A doctor's hand controller comes up through a round hole in a desk. Line that hole, so that a spilled coffee can't run into the cabinet and the hand meets no raw edge. One per console, 10 a year.

Datum: controller's axis, z = 0 on the top of its fixed ring. The desk's top is at z 67, with a hole 267 mm across. On the ring lies a foam seal, 262 mm inside and 274 mm outside, 3 mm thick when free. It seals when squeezed by about 1 mm.

Loose cover rings slide about on the fixed ring as the controller moves. The lowest is 235 mm across and 3 mm thick, and your inside must stop it after 13 mm in any direction. A spill that gets past these rings falls through the fixed ring's bore, 205 mm across, into a funnel that drains to the floor. The forces are those of a hand. Stay within 5 mm above the desk and 300 mm across. The surface is wiped daily.

Two neighbours fix the diameters. The loose ring needs 235 + 2 x 13 = 261 mm inside, and the desk's hole allows a little under 267. That leaves a wall of 2.5 mm and an outside of 266 mm, with half a millimetre of play in the hole all round.

The foot ends at z 2. The 3 mm foam is then squeezed by 1 mm, and a spill can only leave by the fixed ring's bore, into the funnel. At the top a rim of 284 mm lies on the desk and sets that height by itself, so the squeeze needs no adjusting. It also hides the cut edge and gives a surface to bond to the desk. It stands only 2.5 mm proud, with its outer edge sloped and its inner edge bevelled for the wrist.

A thin ring of this size would waste nearly a whole block if it were milled. I print it in nylon powder, then fill and paint it, which closes the pores against liquid.

The part in build123d (millimetres):

```python
"""Well. Here z is measured from the room's floor: the top of the fixed ring, z = 0 in the brief, is at 763."""

from math import acos, sin, tan
from build123d import *

ADD = Mode.ADD
XZ = Plane.XZ
RING_T = 6
UPPER_RING_Z = 757
WELL_D = 266
WELL_WALL = 2.5
WELL_FLOOR = UPPER_RING_Z + RING_T
WELL_GASKET_T = 3
WELL_SQUEEZE = 1
DESK_TOP = 830


def corner(before, at, after):
    """Start, middle and end of the arc that rounds the corner at (u, v, radius)."""
    p = Vector(at[:2])
    if len(at) < 3 or not at[2]:
        return [p]
    a, b = (Vector(before[:2]) - p).normalized(), (Vector(after[:2]) - p).normalized()
    half = acos(a.dot(b)) / 2
    return [p + a * (at[2] / tan(half)), p + (a + b).normalized() * (at[2] / sin(half) - at[2]), p + b * (at[2] / tan(half))]


def outline(points):
    """A face through corners (u, v) or (u, v, radius)."""
    turns = [corner(points[k - 1], p, points[(k + 1) % len(points)]) for k, p in enumerate(points)]
    edges = []
    for last, turn in zip(turns[-1:] + turns, turns):
        if (turn[0] - last[-1]).length > 1e-6:
            edges.append(Edge.make_line(last[-1], turn[0]))
        if len(turn) == 3:
            edges.append(Edge.make_three_point_arc(*turn))
    face = Face(Wire(edges))
    return face if face.normal_at().Z > 0 else -face


def turned(profile, mode=ADD, at=Location()):
    """A section of (radius, z) corners, revolved about z."""
    revolve(at * (XZ * outline(profile)), Axis.Z.located(at), mode=mode)


r, foot = WELL_D / 2, WELL_FLOOR + WELL_GASKET_T - WELL_SQUEEZE
with BuildPart() as p:
    turned([(r - WELL_WALL, foot), (r, foot), (r, DESK_TOP), (r + 9, DESK_TOP), (r + 9, DESK_TOP + 1), (r + 7, DESK_TOP + 2.5), (r - 0.5, DESK_TOP + 2.5), (r - WELL_WALL, DESK_TOP + 0.5)])

result = p.part
```
